- Carries a small stepper motor in a housing and lets it slide to tension a belt. Datum: motor axis in its middle position.
- Motor: 35 mm square face, four M3 threads 4.5 mm deep on a 26 mm square, spigot 22 mm across and 2 mm high.
- Housing: the motor hangs through an opening in a flat seat, level with the motor's face. A pocket 35.3 mm wide, with 5.5 mm corners, guides the part and ends 36.4 mm from the axis on the side toward the driven pulley.
- Two M3 threads in the seat lie 26 mm from the axis on that side, 11 mm either side of the centreline.
- Travel: 1.5 mm each way along the pocket.
- The motor's pulley starts 4 mm in front of the seat.
- Belt pull: about 20 N, 14 mm in front of the seat.
- 1,500 needed a year, indoors.

Everything this part touches is flat, so it is one laser-cut piece of 2.5 mm DC01 steel, zinc-plated. At that thickness the motor's 2 mm spigot stays inside its 22.3 mm hole, the pulley clears by 1.5 mm, and M3 × 6 screws reach 3.5 mm into the motor's 4.5 mm threads.

The plate is 35 mm wide, so the 35.3 mm pocket guides it along the belt's line, while the flat seat keeps the motor square to the belt. It is 51 mm long and reaches 33.5 mm from the axis toward the pocket's end. That leaves 2.9 mm in the middle position, enough for the 1.5 mm of travel and for a blade that levers the belt tight.

Two slots, 3.4 mm wide with 3 mm between end centres, give the travel, and their screws then lock it. With the plate centred, its 4 mm corners clear the pocket's 5.5 mm ones by about 0.1 mm at the end of travel.

The part in build123d (millimetres):

```python
"""Motor plate."""

from build123d import *

M3_CLEAR = 3.4
MOTOR_HOLES = 26
MOUNT_T, MOUNT_H, MOUNT_L, MOUNT_CORNER, MOUNT_BORE = 2.5, 35, 51, 4, 22.3
TENSION_Y = 26
TENSION_PITCH = 22
TAKE_UP = 3

with BuildPart() as plate:
    with BuildSketch():
        with Locations((0, (MOUNT_L - MOUNT_H) / 2)):
            RectangleRounded(MOUNT_H, MOUNT_L, MOUNT_CORNER)
        Circle(MOUNT_BORE / 2, mode=Mode.SUBTRACT)
        with GridLocations(MOTOR_HOLES, MOTOR_HOLES, 2, 2):
            Circle(M3_CLEAR / 2, mode=Mode.SUBTRACT)
        with Locations((-TENSION_PITCH / 2, TENSION_Y), (TENSION_PITCH / 2, TENSION_Y)):
            SlotCenterToCenter(TAKE_UP, M3_CLEAR, rotation=90, mode=Mode.SUBTRACT)
    extrude(amount=MOUNT_T)

result = plate.part
```
